At the end of each drone arm a motor pod grips a carbon tube; this is the upper half of that grip. Take the motor's axis as x = 0 and the tube's axis as height 0. The tube is 35 mm across and lacquered, with epoxy on its cut ends and in its holes. It comes from -x and ends at x = -50 mm, with a 3.2 mm hole in its top at x = -78. Leads leave through the lower half of its mouth. The pod's lower half has its top face at height -0.5 mm and M3 threads at x = -87 and -77, 23 mm either side of the tube's axis. A rotor of 44 mm radius spins round the motor's axis from height 0.5 mm upward. The rotor lifts with up to 150 N and reacts 5 N m. Make 400 a year for wet, dusty work.

Thrust tries to tip the pod on the tube. About the middle of the grip that is 150 N × 72 mm = 11 N m, and over some 30 mm of effective length it makes a pair of forces of about 360 N. The lift itself presses on the lower half and takes some 75 N off this one, which leaves about 285 N here. The load comes at the end away from the motor, which is where the four screws are.

The cap is milled from 6061: a half ring with 3 mm of wall over the tube and a 7 mm thick lug on each side, blended by 5.5 mm radii. Its lower face stands 0.5 mm above the tube's axis. That leaves a 1 mm gap to the lower half, so the screws squeeze the tube and not each other's lugs.

The bore stops at x = -50. A 4 mm end wall there gives the tube a stop and shuts the upper half of its mouth, leaving the lower half to the leads. The cap ends at x = -46, 2 mm from the rotor.

A tapped M3 hole at x = -78 takes a peg screw into the tube, so the pod can't roll.

The cap is anodised. With the tube's lacquer and epoxy, that keeps the carbon from corroding the aluminium in the wet.

The model, in OpenSCAD:

```openscad
// Pod cap.

$fn = 192;

CLEAR_3 = 3.4;
TUBE_D = 35;
POD_SPLIT = 0.5;

NECK_X = -95;
NECK_END_X = -46;
TUBE_END_X = -50;
NECK_D = 41;
NECK_FILLET = 5.5;

LUG_HALF = 27;
LUG_T = 7;
LUG_END_X = -68;
LUG_SCREW_X = [-87, -77];
LUG_SCREW_Y = 23;
LUG_SEAT_Z = 5.5;

POD_PEG_X = -78;
PEG_D = 3;
SPOT_D = 6.4;
eps = 0.01;

// Centre of the fillet between neck and lug, and where it meets the neck
fillet_z = POD_SPLIT + LUG_T + NECK_FILLET;
fillet_y = sqrt(pow(NECK_D / 2 + NECK_FILLET, 2) - pow(fillet_z, 2));
touch = [fillet_y, fillet_z] * (NECK_D / 2) / (NECK_D / 2 + NECK_FILLET);

// Extrudes a section seen along the arm from x0 to x1
module along_arm(x0, x1) {
    translate([x0, 0, 0])
        rotate([90, 0, 90])
            linear_extrude(height = x1 - x0)
                children();
}

module bore(x, y, z, d) {
    translate([x, y, z])
        cylinder(d = d, h = NECK_D);
}

// Upper half of the neck
module neck_section() {
    intersection() {
        circle(d = NECK_D);
        translate([-NECK_D, POD_SPLIT])
            square([2 * NECK_D, NECK_D]);
    }
}

// Both lugs, with the fillets that run up to the neck
module lug_section() {
    translate([-LUG_HALF, POD_SPLIT])
        square([2 * LUG_HALF, LUG_T]);
    difference() {
        polygon([
            [-fillet_y, POD_SPLIT],
            [fillet_y, POD_SPLIT],
            [fillet_y, POD_SPLIT + LUG_T],
            touch,
            [-touch[0], touch[1]],
            [-fillet_y, POD_SPLIT + LUG_T]
        ]);
        for (way = [-1, 1])
            translate([way * fillet_y, fillet_z])
                circle(r = NECK_FILLET);
    }
}

difference() {
    union() {
        along_arm(NECK_X, NECK_END_X) neck_section();
        along_arm(NECK_X, LUG_END_X) lug_section();
    }

    // Tube
    along_arm(NECK_X - eps, TUBE_END_X) circle(d = TUBE_D);

    // Lug screws and their seats
    for (x = LUG_SCREW_X, way = [-1, 1]) {
        bore(x, way * LUG_SCREW_Y, 0, CLEAR_3);
        bore(x, way * LUG_SCREW_Y, LUG_SEAT_Z, SPOT_D);
    }

    // Peg
    bore(POD_PEG_X, 0, 0, PEG_D);
}
```
